- Holds the window on a round, liquid-filled gauge for good, and is the rim that people see.
- Datum: the gauge's axis; z = 0 on the rear face of the case's flange.
- Case: 101 mm across; flange 105 mm across and 0.8 mm thick, flat outside 102.6 mm.
- Rubber gasket round the glass: 104.2 mm across; it must be held down at z = 11.2.
- An 87.5 mm dial must be fully visible.
- Room: 120 mm across, and up to z = 18.5.
- If a tube inside bursts, up to 1.5 bar acts across the case's 99.4 mm bore: about 1,160 N forward.
- Coolant, oil spray, hosing; -20 to 60 °C.
- Never reopened. 60,000 a year.

Since nobody reopens the gauge, a crimp is enough, and it needs no threads or screws. I draw the ring from 0.6 mm stainless 304, punch out its centre and polish it. The skirt stays straight until it is over the flange; then its edge is rolled in behind.

The crimped edge reaches in to 102.6 mm, so it hooks 1.2 mm behind the flange all round. A burst loads it with 1,160 / (π x 104) = 3.6 N/mm. At a lever of 1.3 mm that bends the sheet to about 78 MPa, from pressure alone.

The skirt is 107 mm across outside and clears the flange by 0.4 mm. Further forward the ring steps in to 105.4 mm and fits the gasket. Its face rounds over and dips to a lip that presses the rubber. The 93 mm opening shows the whole dial.

CAD program (CadQuery, mm):

```python
"""Bezel. Here z = 0 is the case's back, 36.5 mm behind the rear face of its flange."""

import math

import cadquery as cq

CASE_R = 50.5
DEPTH = 49
BEZEL_R, BAND_R, BAND_STEP_Z, BEAD_R = 53.5, 52.7, 40.5, 2.6
OPENING_R, LIP_R, LIP_Z = 46.5, 47.8, 48.3
BEZEL_T = 0.6
FLANGE_BEND = 0.8
FLANGE_Z = 36.5


def drawn(thickness, corners, radii):
    """A round shell of sheet, whose outside runs through the corners."""
    points = [cq.Vector(x, z, 0) for x, z in corners]
    normal = cq.Vector(0, 0, 1)

    # each bend is an arc (start, middle, end), concentric on both sides of the sheet
    outside, inside = [], []
    for before, corner, after, radius in zip(points, points[1:], points[2:], radii):
        u = (before - corner).normalized()
        v = (after - corner).normalized()
        half = u.getAngle(v) / 2
        middle = (u + v).normalized()
        centre = corner + middle * (radius / math.sin(half))
        reach = radius / math.tan(half)
        arc = [corner + u * reach, centre - middle * radius, corner + v * reach]
        left_turn = (corner - before).cross(after - corner).z > 0
        inner_radius = radius - thickness if left_turn else radius + thickness
        outside.append(arc)
        inside.append([centre + (p - centre) * (inner_radius / radius) for p in arc])

    first_inside = points[0] + normal.cross((points[1] - points[0]).normalized()) * thickness
    last_inside = points[-1] + normal.cross((points[-1] - points[-2]).normalized()) * thickness

    profile = cq.Workplane("XZ").moveTo(points[0].x, points[0].y)
    for start, middle, end in outside:
        profile = profile.lineTo(start.x, start.y).threePointArc(
            (middle.x, middle.y), (end.x, end.y)
        )
    profile = profile.lineTo(points[-1].x, points[-1].y).lineTo(last_inside.x, last_inside.y)
    for end, middle, start in reversed(inside):
        profile = profile.lineTo(start.x, start.y).threePointArc(
            (middle.x, middle.y), (end.x, end.y)
        )
    profile = profile.lineTo(first_inside.x, first_inside.y).close()
    return profile.revolve(360, (0, 0, 0), (0, 1, 0))


skirt = [(CASE_R + FLANGE_BEND, FLANGE_Z - BEZEL_T), (BEZEL_R, FLANGE_Z - BEZEL_T)]

face = [
    (BEZEL_R, BAND_STEP_Z - 1),
    (BAND_R, BAND_STEP_Z + 1),
    (BAND_R, DEPTH),
    (LIP_R + 1.1, DEPTH),
    (LIP_R, LIP_Z),
    (OPENING_R, LIP_Z),
]

result = drawn(BEZEL_T, skirt + face, [2 * BEZEL_T] * (len(skirt) - 1) + [2.5, 2.5, BEAD_R, 2.5, 1])
```
